Nothing may let the lift nut of this tool grinder run off the lower end of its screw, because the wheelhead hangs on it. Design the end stop under the screw.

The datum is the screw's lower end face, on its axis. The screw is Tr24 with a 3 mm chamfer and has an M8 thread 17 mm deep in its end. The nut comes down flat to this face. Three screw heads stand out 6 mm below the nut, on a 26 mm radius; each is 10 mm across. The nut is fitted from below, so the stop must come off.

Worst case is an operator who keeps winding: 40 N at 100 mm radius, 1 mm a turn, 30% efficiency. That gives 2π × 4,000 × 0.3 = 7,540 N, and with 1,400 N of weight about 8,900 N. It sits inside the base, among oil drips. 200 a year.

A thick disc does it, with a 9 mm hole for an M8 screw into the end of the lift screw, and a pin that keeps it from turning there. It comes off again when the nut has to.

A plain screw would not stay tight. When the nut lands, it stands still while the disc turns with the lift screw, and its drag pulls the disc round in the direction that undoes the M8. Wedge lock washers alone don't stop that: they tie the head to the disc, and both would turn out together. So a hardened 3 mm dowel pin, pressed 6 mm into the lift screw's end at 7 mm radius, must stand 4 mm into the disc. With a friction of 0.15 at 16 mm radius the drag is 8,900 × 0.15 × 16 = 21,400 N mm, or 3,050 N on the pin; that is 3,050/(3 × 4) = 254 MPa on the side of its hole, which the disc bears. The disc as drawn below has no such hole, and its screw can still come undone: it needs one 3.1 mm wide and 5 mm deep in its upper face, and the lift screw one for the pin. With the disc pinned, a pair of wedge lock washers, 2.5 mm thick, under the screw's head keeps the screw from turning on it, in oil too. An M8 × 25 then reaches 25 − 10 − 2.5 = 12.5 mm into the 17 mm thread.

The screw heads under the nut leave a circle of 2 × (26 − 5) = 42 mm. The disc is 40 mm across, so it passes between them with 1 mm to spare and still stands 8 mm proud of the 24 mm thread all round.

The nut presses near the rim, at about 16 mm radius, and the fixing screw holds at about 5.5 mm, so the disc bends like a dish. Across a diameter that is 8,900/π × 10.5 = 30 N m. At 10 mm thickness the section is (40 − 9) × 10²/6 = 517 mm³, and the mean stress 58 MPa, which free-cutting steel carries easily.

It is turned and drilled from bar in that steel, parted off and blackened.

The part in CadQuery (millimetres):

```python
"""Lift stop."""

import cadquery as cq

LIFT_STOP_T = 10

CLEAR = {4: 4.5, 5: 5.5, 6: 6.6, 8: 9, 10: 11, 12: 13.5}

washer = (
    cq.Workplane("XY")
    .circle(20)
    .extrude(-LIFT_STOP_T)
    .edges("<Z")
    .chamfer(1)
    .edges(">Z")
    .chamfer(0.5)
    .faces(">Z")
    .workplane()
    .hole(CLEAR[8])
)

result = washer
```
